The sliding inner tube of a lifting boom carries a tilting head at its tip. Two of these plates, one on each side of the tube, hold the head's hinge pin and the foot of its tilt cylinder.

Datum: the hinge pin, x forward, z up.

- Tube: 200 mm wide, 250 mm high, centred on z = 0. It ends at x −250.
- Hinge pin: 50 mm. It must not turn; its slot takes a standard axle holder with two M12 screws 64 mm apart, 41 mm from the pin's axis.
- Tilt cylinder: foot pin of 50 mm at x −1,020, z −330. It pushes forward with up to 165 kN, shared by both plates.
- With the boom drawn in, the outer tube's mouth stands at x −880, and its collar reaches down to z −210.
- Rock dust, water and knocks. Yearly: 24.

The cylinder's foot lies behind the point where the outer tube stops, so the plate has to pass under that tube's collar. The part beside the inner tube ends at x −840, 40 mm ahead of the mouth. From there a lug reaches back below the collar, with about 23 mm of air under its front edge.

S355 plate of 25 mm suits the pins. Half of 165 kN on 50 × 25 mm bears at 66 MPa. Where the lug leaves the tube's underside the plate is 390 mm wide, and 82.5 kN at 205 mm makes only 27 MPa.

Nearly 600 mm of plate lies against the tube for welding, and its upper edge stands 10 mm above the tube. Two threaded M12 holes behind the hinge pin take the axle holder. Both sides use the same cut plate.

CAD program (build123d, mm):

```python
"""Head cheek, drawn lying flat: y here is the brief's z, and the thickness runs along z."""

import re
from collections import namedtuple
from functools import cache
from math import asin, atan2, cos, hypot, pi, sin
from build123d import *

Ram = namedtuple("Ram", "bore rod tube stroke closed pin foot_w eye_w neck end")
SMALL = 50
SMALL_LUG = 25
KEEPER_OFF = 16
KEEPER_PITCH = 64
TILT_RAM = Ram(100, 56, 118, 430, 815, 50, 194, 103, 80, 700)
TILT_FOOT = (-1020, -330)
S355 = "structural steel S355"
WHITE = "#f1efe6 paint"
BOTH = (-1, 1)
pieces = {}


def listed(function, entry):
    name = re.sub(r" m(\d)", r" M\1", function.__name__[5:].replace("_", " ").capitalize())
    pieces[name] = entry
    return cache(function)


def made(material=S355, finish=WHITE):
    return lambda function: listed(function, {"folder": function.__name__[5:], "material": material, "finish": finish})


def outline(*stations, mode=Mode.ADD):
    """A plate's outline, anticlockwise through corners (x, y) and round circles (x, y, r); a negative r is a hollow."""
    stations = [(*s, 0)[:3] for s in stations]
    runs, edges = [], []
    for (x0, y0, r0), (x1, y1, r1) in zip(stations, stations[1:] + stations[:1]):
        side = atan2(y1 - y0, x1 - x0) - asin((r1 - r0) / hypot(x1 - x0, y1 - y0)) - pi / 2
        runs.append(((x0 + r0 * cos(side), y0 + r0 * sin(side)), (x1 + r1 * cos(side), y1 + r1 * sin(side)), side))
    for (x, y, r), before, after in zip(stations, runs[-1:] + runs, runs):
        if r:
            half = before[2] + (after[2] - before[2]) % (2 * pi if r > 0 else -2 * pi) / 2
            edges.append(Edge.make_three_point_arc(before[1], (x + r * cos(half), y + r * sin(half)), after[0]))
        edges.append(Edge.make_line(after[0], after[1]))
    add(Face(Wire(edges)), mode=mode)


def holes(d, *spots):
    with Locations(*spots):
        Circle(d / 2, mode=Mode.SUBTRACT)


def pin_hole(d, keeper, at=(0, 0)):
    """A pivot pin's hole, and the two M12 of the keeper plate that lies toward that angle."""
    holes(d, at)
    holes(12, *[Vector(at) + Vector(d / 2 + KEEPER_OFF, side * KEEPER_PITCH / 2).rotate(Axis.Z, keeper) for side in BOTH])


@made()
def make_head_cheek():
    with BuildPart() as part:
        with BuildSketch():
            outline((0, 0, 90), (-250, 135), (-840, 135), (-840, -225), (*TILT_FOOT, 65), (-760, -300, 80), (-450, -130))
            pin_hole(SMALL, 180)
            holes(TILT_RAM.pin, TILT_FOOT)
        extrude(amount=SMALL_LUG)
    return part.part


result = make_head_cheek()
```
